Wire must not escape from a stator's slots into the gap where the rotor turns. Your part closes the mouth of one slot; a motor has 18, and we build 1,500 motors a year.

Distances are from the motor's axis. The mouth is 2 mm wide and runs from the 20 mm bore radius to 21 mm. Behind it the slot is 3.75 mm wide and widens by 10° a side. A 0.25 mm insulating liner covers its flanks, but stops at 21.3 mm. Between there and the mouth the iron is bare, and the winding sees 325 V. The inserting tool pushes your part in lengthways behind the coil. The stack is 45 mm long and the coil's straight sides 51 mm. Normal heat is 120 °C.

A flat strip would close the mouth but leave a gap at each edge, where the liner stops. I fold the strip into a U. Its back lies across the mouth at 21 mm, and its legs run inside the liner out to 24.6 mm. They lap it by 3.3 mm, so no wire sees bare iron.

The back is 3.2 mm wide over a 2 mm mouth, so it can't slip through toward the rotor. The legs spread with the flanks, which keeps it seated.

It is 0.25 mm PET faced with aramid, cut on a steel-rule die and folded hot with a 0.5 mm inside radius. The folded edges make it stiff enough to push in lengthways. At 50 mm it stands 2.5 mm out of each end of the stack and stays inside the coil's straight part.

The model, in CadQuery:

```python
"""Slot wedge. Its back closes the slot's mouth and its legs lie inside the liner."""

from math import cos, radians, tan
import cadquery as cq

SLOTS, TOOTH_W = 18, 3.6
SLOT_TOP = 21
SLOT_TOP_R = 0.3
LINER_T, LINER_TIP, LINER_L = 0.25, SLOT_TOP + SLOT_TOP_R, 50
WEDGE_T, WEDGE_FOLD_R, WEDGE_TIP = 0.25, 0.5, LINER_TIP + 3.3  # a U whose legs lap the liner by 3.3
SLOT_PITCH = 360 / SLOTS


def slot_half_width(x, inset=0):
    """The teeth have parallel flanks."""
    half_pitch = radians(SLOT_PITCH / 2)
    return x * tan(half_pitch) - (TOOTH_W / 2 + inset) / cos(half_pitch)


def wedge_outline(inset):
    """The wedge's outside, or a line so far inside it, up to its tips."""
    top = SLOT_TOP + inset
    points = [
        (x, side * slot_half_width(x, LINER_T + inset))
        for x, side in ((top, -1), (WEDGE_TIP, -1), (WEDGE_TIP, 1), (top, 1), (top, -1))
    ]
    return cq.Sketch().polygon(points).vertices("<X").fillet(WEDGE_FOLD_R + WEDGE_T - inset).reset()


wedge = (
    cq.Workplane("XY")
    .placeSketch(wedge_outline(0))
    .extrude(LINER_L / 2, both=True)
    .cut(cq.Workplane("XY").placeSketch(wedge_outline(WEDGE_T)).extrude(LINER_L / 2, both=True))
)

result = wedge
```
